Design the finger of a two-finger gripper that serves coffee. Two face each other and stay parallel. Take the plane where their mouths meet as x = 0, with x outward, and the end of the metal mounting tab as y = 0, with y toward the tip.

The tab is 10 mm thick, centred at x = 14, and 11.8 mm wide. It is straight for 23 mm back from its end, with M3 threads across its width at y = -6 and -18.

One job is a kettle's handle, held by its two ends. Each end is 16 mm along the finger and 18 mm across, centred at y = -10; it stands 5 mm deep in the finger, on a 2 mm rubber pad. It must not slide, nor swivel by more than 2°. The other job is round glass necks with collars up to 76 mm, centred near y = 37.

Each finger presses with 47 N. Hot splashes, daily wiping; 400 a year.

The pocket opens toward the other finger and the slot toward the arm, so a mould would need a slide. I print the finger in PA12 powder, then sand and paint it. It is 24 mm wide and 94 mm long.

The pocket is 16.3 x 18.3 mm and 7 mm deep: 5 for the handle and 2 for the pad. The 0.3 mm of play lets it swivel by only 0.3 / 18 rad, about 1°, and a 0.8 mm chamfer leads it in. The pocket's rim stands 2 mm proud of the finger's face.

For round necks there is a hollow of 34 mm radius, 8 mm deep. A 76 mm collar is larger than that, so it bears on the hollow's two edges and can't roll. About 10 mm of finger remains behind it. With 47 N at the tip, 34 mm on, the stress is 1,600 / 400 = 4 MPa.

The slot goes over the tab with 0.4 mm of play on its thickness and on its width: 10.4 mm for 10, and 12.2 mm for 11.8. PA12 powder prints to about ±0.2 mm, so with only 0.1 mm on the width many fingers wouldn't go on; with 0.4 mm the tightest still has 0.2 mm. I mask the slot, to keep paint out of it. Only 1.8 mm lies between pocket and slot, but the metal tab backs it. Two M3 screws enter from one side, their heads sunk 3 mm, and draw that side's wall up to the tab.

The part in build123d (millimetres):

```python
"""Finger. A pocket with a padded floor takes an end of the kettle's handle, so that it can neither swivel nor slide; the hollow is for the necks of carafes and drippers. The brief's x = 0 lies at x = -38.6 here, and its y = 0, the tab's end, at y = 72."""

import math
from build123d import *

CLEARANCE = {2: 2.4, 2.5: 2.9, 3: 3.4, 4: 4.5, 5: 5.5, 6: 6.6, 8: 9, 10: 11}


def drill(places, d, depth, above=0):
    with Locations(*[place * Pos(0, 0, above) for place in places]):
        Cylinder(d / 2, depth + above, align=(Align.CENTER, Align.CENTER, Align.MAX), mode=Mode.SUBTRACT)


WHEEL_W = 12
CRANK_AT = Vector(27, 58)
LINK_L = 60
SHUT = 11.2
JAW = round(LINK_L * math.sin(math.radians(SHUT)) + CRANK_AT.X - 0.1, 1)  # from the origin to the mouth of the finger's pocket
FINGER_W = 24
FINGER_Z = 47
FINGER_L = 96
PAD_T = 2
PAD_AT = 15
SCALLOP_AT = 62
SCALLOP_R = 34
SCALLOP = 8
HANDLE, POCKET_DEEP, POCKET_PLAY, POCKET_LEAD = (16, 18), 5, 0.3, 0.8  # the kettle's handle, along and across a finger, and the pocket for its end
TAB_Y, TAB_HOLES = 14 - JAW, (FINGER_Z + 7, FINGER_Z + 19)


def rounded(corners):
    """A sketch through (x, y, corner radius)."""
    with BuildSketch(mode=Mode.PRIVATE) as sketch:
        Polygon(*[c[:2] for c in corners], align=None)
        for x, y, r in corners:
            if r:
                fillet(sketch.vertices().sort_by_distance((x, y, 0))[0], r)
    return sketch.sketch


face, z0, z1 = 2 - JAW, FINGER_Z + 2, FINGER_Z + FINGER_L
mouth = Plane((-JAW, FINGER_Z + PAD_AT, 0), x_dir=(0, 1, 0), z_dir=(1, 0, 0))
with BuildPart() as part:
    extrude(rounded([(face, z0, 2.5), (face + 21, z0, 2.5), (face + 21, z0 + 24, 30), (face + 17, z0 + 42, 60), (face + 19, z1 - 22, 60), (face + 13, z1, 6), (face, z1, 3)]), FINGER_W / 2, both=True)
    fillet(part.edges().filter_by(Plane.XY), 2)
    with BuildSketch(mouth):
        Rectangle(HANDLE[0] + 5.6, FINGER_W)
    extrude(amount=POCKET_DEEP)
    with BuildSketch(mouth):
        Rectangle(HANDLE[0] + POCKET_PLAY, HANDLE[1] + POCKET_PLAY)
    extrude(amount=POCKET_DEEP + PAD_T, mode=Mode.SUBTRACT)
    chamfer(part.faces().sort_by(Axis.X)[0].inner_wires()[0].edges(), POCKET_LEAD)
    with Locations((face + SCALLOP - SCALLOP_R, FINGER_Z + SCALLOP_AT)):
        Cylinder(SCALLOP_R, FINGER_W, mode=Mode.SUBTRACT)
    with Locations((TAB_Y, FINGER_Z)):
        Box(10.4, 51, WHEEL_W + 0.2, mode=Mode.SUBTRACT)  # 0.4 over the tab both ways, as the print varies by 0.2; masked from paint
    screws = [Pos(TAB_Y, z, FINGER_W / 2) for z in TAB_HOLES]
    drill(screws, CLEARANCE[3], FINGER_W / 2)
    drill(screws, 6.2, 3)

result = part.part
```
